In each arm of a toy quadcopter, a small motor lies in two plastic saddles. A cover screwed on from below has to hold it there, although mouldings and motors vary by a tenth or so.

Design the piece between cover and motor.
- Motor: smooth steel can, 7 mm across, lying level.
- Cover: a flat pocket, 5.3 mm along the motor and 4.3 mm across, its floor 0.9 mm below the can when closed.
- The can must not turn at the motor's stall torque of 4 mNm, nor rattle.
- It gets warm, up to perhaps 80 °C.
- The piece must stay in the cover while this is turned over and fitted.
- 800,000 a year, at next to no cost.

A hard wedge would be either loose or too tight, so the piece has to be soft. EPDM stands the warmth, and it comes as strip with adhesive on one face, which keeps the pad in its pocket during assembly. A steel-rule die cuts it in one stroke, which suits 800,000 a year.

The pad is 5 x 4 mm with 0.5 mm corners. That leaves 0.15 mm all round in the pocket, for placing it and for the rubber to bulge.

Thickness sets the grip. At 1.2 mm in a gap of 0.9 mm, the rubber is squeezed by 0.3 mm, a quarter of its height, so a tenth either way still leaves it tight. Stall torque asks for 4/3.5 = 1.1 N of friction at the can's surface. I expect a squeeze force of around 10 N, which is ample, but it should be measured on the chosen strip.

The part in FreeCAD (millimetres):

```python
"""Motor pad."""

import FreeCAD as App
import Part
from FreeCAD import Vector

PAD_L = 5
PAD_W = 4
PAD_T = 1.2


def centred(w, l, r, h):
    """A block centred on the origin in plan, with its upright edges rounded by r."""
    block = Part.makeBox(w, l, h, Vector(-w / 2, -l / 2, 0))
    upright = [e for e in block.Edges if abs(e.CenterOfMass.z - h / 2) < 1e-6]
    return block.makeFillet(r, upright)


pad = centred(PAD_L, PAD_W, 0.5, PAD_T)

result = pad
Part.show(result)
```
